UV-C tubes stand in the flutes of a white-painted aluminium column, 946 mm long, and each flute needs a mirror to throw the light outward.

- Flute: a trough of 31 mm radius, covering 62.6° to each side of its deepest line. Two lips narrow its mouth to 53 mm.
- Tube: 19 mm across, its axis parallel to the flute's and 15 mm from the deepest line.
- Ceramic lamp holders, 23 mm across, fill the last 25 mm at each end on the tube's axis.
- End plates close the column at both ends; the mirror goes in endways before they are fitted.
- Light at 254 nm, hour after hour, and the tube's warmth.
- No load but jolts from door sills. It mustn't rattle.
- 1800 a year.

White paint absorbs most of the light at 254 nm, whereas bare aluminium reflects it well. So the mirror is bright-rolled 1050-H14, laser cut, rolled to a trough and thinly anodised.

The flute already has the right shape. A round trough gathers light at half its radius, and the tube stands about there: the mirror's face has a radius of 30.4 mm, so its focus is 15.2 mm out, and the tube's axis is 14.4 mm out.

The sheet is 0.5 mm thick, because the flute backs it. Its outer radius is 30.9 mm, 0.1 mm under the flute's. It covers 124°, which carries its edges up to 0.8 mm behind each lip, so it can't fall out and needs no screws. At 945 mm long it keeps 0.5 mm to each end plate. A dab of silicone at the ends stops any rattle.

The part in FreeCAD (millimetres):

```python
"""Reflector."""

import FreeCAD as App
import Part
from FreeCAD import Vector

HOLDER_H = 25
FLUTE_R = 31
HOLDER_GAP = 896  # the longest tube keeps 1.4 of end play
COLUMN_L = 2 * HOLDER_H + HOLDER_GAP
REFLECTOR_R, REFLECTOR_T, REFLECTOR_ARC = FLUTE_R - 0.1, 0.5, 124


def make_reflector():
    """A trough of mirror sheet, open toward +x."""
    height = COLUMN_L - 1
    sector = Part.makeCylinder(REFLECTOR_R, height, Vector(0, 0, 0), Vector(0, 0, 1), REFLECTOR_ARC)
    bore = Part.makeCylinder(REFLECTOR_R - REFLECTOR_T, height)
    reflector = sector.cut(bore)
    return reflector.rotated(Vector(0, 0, 0), Vector(0, 0, 1), 180 - REFLECTOR_ARC / 2)


result = make_reflector()
Part.show(result)
```
